- The body of a gripper that hangs on two ropes under a robot's head. It carries two jaws, which are geared together.
- Datum: the bar's middle, on its top face.
- Ropes: 3 mm, at ±50.8 mm along the bar, ending in knots.
- Jaw shafts: 3.175 mm square, across the bar at ±19.05 mm, each in two kit bearings 9.8 mm wide. Their 36-tooth gears, 40.2 mm outside, run just behind the bar.
- Wound in, the bar's top meets two stop plates that begin 57.2 mm either side of the middle. Between them, a beam's underside is 12.7 mm above the top face.
- Clear plates for a valve shelf screw to the rear face at ±57.15 mm.
- Load: 6.7 N hanging in all, of which 3.4 N acts 54 mm ahead of the ropes.
- One a year; light; it gets knocked about inside goals.

The bar needs a top face for the knots and two parallel walls for the jaw shafts. A channel with its flanges down gives all three. I cut it by laser from 1.3 mm 5052-H32 and bend it.

The flanges are 25.4 mm deep, with two rows of holes, and the shafts run in the lower row, 19.05 mm down. There the gears rise 1.1 mm above the bar's top. In the upper row, 6.35 mm down, they would rise 13.8 mm and hit the beam, so a shallow channel won't do.

The walls are 25.4 mm apart over their outer faces. The payload's moment, 3.4 N × 54 mm, is 0.18 N m, which puts only about 10 N on the bearings.

Ten pitches make 127 mm, so each end lies 6.35 mm under its stop plate. The web's middle row, half a pitch on, has holes at exactly ±50.8 mm for the ropes.

CAD program (CadQuery, mm):

```python
"""Grabber bar, drawn upside down: its top face lies on z = 0, and its flanges stand up."""

import cadquery as cq

P = 12.7  # pitch of the hole grid
HOLE = 4.6  # square holes
T = 1.3  # wall and inner bend radius of the channels; the kit's 1.6 would pull the holes beside a bend
FLANGE = 12.7
NOTCH, NOTCH_EVERY = 1.5, 5  # half the diagonal of the diamonds that mark where to saw or break; holes from one to the next
CORNER = 2  # radius at the ends of flanges and strips
LINK_HOLES = 32
X = cq.Vector(1, 0, 0)


def notches(holes):
    """Where a channel's edges and bends are marked."""
    return [(k - holes / 2) * P for k in range(NOTCH_EVERY, holes, NOTCH_EVERY)]


def bent_diamond():
    """A diamond that was cut on a bend's line opens outward, along z from the bend's axis."""
    wires = [
        cq.Wire.makePolygon(
            [cq.Vector(NOTCH, 0, r), cq.Vector(0, 1.05 * r, r), cq.Vector(-NOTCH, 0, r), cq.Vector(0, -1.05 * r, r)],
            close=True,
        )
        for r in (T / 2, 2.5 * T)
    ]
    return cq.Solid.makeLoft(wires, True)


def channel(wide, holes, rows=1):
    """Kit channel along x: the web's outer face lies on z = 0, and the flanges stand up, with so many rows of holes."""
    width, length, flange = wide * P, holes * P, rows * FLANGE
    inside = (
        cq.Workplane("XY", origin=(0, 0, T))
        .box(length, width - 2 * T, flange, centered=(True, True, False))
        .edges("|X and <Z")
        .fillet(T)
    )
    part = (
        cq.Workplane("XY")
        .box(length, width, flange, centered=(True, True, False))
        .edges("|X and <Z")
        .fillet(2 * T)
        .cut(inside)
        .edges("|Y and >Z")
        .fillet(CORNER)
    )
    part = part.cut(cq.Workplane("XY").rarray(P, P, holes, wide).rect(HOLE, HOLE).extrude(T))
    if wide == 2:  # the narrow channel has a middle row, half a pitch on
        part = part.cut(cq.Workplane("XY").rarray(P, P, holes - 1, 1).rect(HOLE, HOLE).extrude(T))
    part = part.cut(
        cq.Workplane("XZ", origin=(0, 0, flange / 2))
        .rarray(P, P, holes, rows)
        .rect(HOLE, HOLE)
        .extrude(width, both=True)
    )
    if marks := notches(holes):
        part = part.cut(
            cq.Workplane("XZ")
            .pushPoints([(x, flange) for x in marks])
            .polygon(4, 2 * NOTCH)
            .extrude(width, both=True)
        )
        for x in marks:
            for side in (-1, 1):
                bend = cq.Plane((x, side * (width / 2 - 2 * T), 2 * T), X, (0, side, -1))
                part = part.cut(cq.Workplane(obj=bent_diamond().moved(cq.Location(bend))))
    return part


CHANNELS = {  # holes across and along
    "Head rail": (2, 35), "Link": (2, LINK_HOLES), "Gear plate": (2, 14), "Grabber bar": (2, 10, 2), "Cheek": (2, 5), "Winch bracket": (4, 5),
    "Long beam": (5, 35), "Short beam": (5, 25), "Lift beam": (5, 19), "Gear wall": (5, 15),
}

result = channel(*CHANNELS["Grabber bar"])
```
